A knob on a welding rig moves this tube in and out to trim the torch's reach by 25 mm either way. The tube slides in an aluminium sleeve with a 25 mm bore, 46 mm long. A pinion of module 1 with 17 teeth lies in the sleeve's middle, with its axis 20 mm from the tube's. A fixed key, 6 mm wide, reaches into the tube a quarter turn from the pinion and stops it from turning. One end of the tube takes a knuckle with a 17.53 mm plug, 20 mm long, pressed in and secured by a 4 mm cross pin 10 mm from the end. At middle setting that end is 62 mm from the sleeve's middle. Torch and clamp weigh about 2 kg and hang 74 mm off the tube's axis, on an arm that lies in the vertical plane through that axis. Spatter and dust reach it. 200 a year.

Rack and slide are one piece: the teeth are cut straight into a C45 tube, which is then ground to 24.95 mm and chromed so that spatter comes off.

The wall is 4 mm. The rack's root lies 10.25 mm from the axis, and the bore's wall at 8.5 mm, so 1.75 mm remain under the teeth. With a 3 mm wall it would be 0.75 mm.

The rack has 19 gaps centred 62 mm from the knuckle's end, about 60 mm in all. Its ends stop the pinion, so the tube cannot be wound out of the sleeve. With the torch balanced in its clamp, the weight bends the tube but does not twist it. A sideways pull of 20 N at the clamp twists it with 20 N x 0.074 m = 1.5 N·m. The key takes this in a keyway 6.05 mm wide and 2 mm deep. It runs out at the far end, so that the tube slides in over the fitted key.

The tube is 180 mm long. The first 22 mm of the bore are reamed to 17.5 mm, a press fit for the plug, and cross-drilled for the pin.

CAD program (CadQuery, mm):

```python
"""Reach tube."""

import math
import cadquery as cq

DRILL_POINT = 118

PIN_D = 4
TUBE_D, TUBE_WALL, TUBE_L, TUBE_GROUND = 25, 4, 180, 24.95
GIB_W = 6
GIB_H = 4
GIB_PLAY = 0.05
KEYWAY_FLOOR = (TUBE_D - GIB_H) / 2
KEYWAY_START = 15
RACK_MODULE = 1
RACK_MIDDLE = 62
RACK_GAPS = 19
RACK_BACKLASH = 0.1
RACK_LINE = TUBE_D / 2 - RACK_MODULE
PLUG_D = 17.5
PLUG_L = 20


def reamed_hole(d, depth):
    """A blind reamed hole up from the origin, with its drill point."""
    drill, drill_depth = d - 0.2, depth + 0.5
    point = drill / 2 / math.tan(math.radians(DRILL_POINT / 2))
    return (
        cq.Workplane("XZ")
        .polyline([
            (0, -1),
            (d / 2, -1),
            (d / 2, depth),
            (drill / 2, depth),
            (drill / 2, drill_depth),
            (0, drill_depth + point),
        ])
        .close()
        .revolve(360, (0, 0, 0), (0, 1, 0))
    )


def tube_keyway():
    """On the tube's -y side, open at its far end."""
    return (
        cq.Workplane("XZ", origin=(0, -KEYWAY_FLOOR, 0))
        .center(0, KEYWAY_START + TUBE_L / 2)
        .slot2D(TUBE_L, GIB_W + GIB_PLAY, 90)
        .extrude(GIB_H)
    )


def make_rack_tube():
    flank, middle = math.tan(math.radians(20)), (math.pi * RACK_MODULE / 2 + RACK_BACKLASH) / 2
    half = [(RACK_LINE + rise, middle + rise * flank) for rise in (-1.25 * RACK_MODULE, 1.2 * RACK_MODULE)]
    gap = (
        cq.Workplane("XZ")
        .polyline(half + [(x, -z) for x, z in half[::-1]])
        .close()
        .extrude(TUBE_D / 2, both=True)
    )
    tube = (
        cq.Workplane("XY")
        .circle(TUBE_GROUND / 2)
        .circle(TUBE_D / 2 - TUBE_WALL)
        .extrude(TUBE_L)
    )
    for k in range(RACK_GAPS):
        tube = tube.cut(gap.translate((0, 0, RACK_MIDDLE + (k - RACK_GAPS // 2) * math.pi * RACK_MODULE)))
    return tube.cut(tube_keyway())


pin_hole = (
    cq.Workplane("YZ")
    .center(0, PLUG_L / 2)
    .circle(PIN_D / 2)
    .extrude(TUBE_D / 2, both=True)
)

result = make_rack_tube().cut(reamed_hole(PLUG_D, PLUG_L + 2)).cut(pin_hole)
```
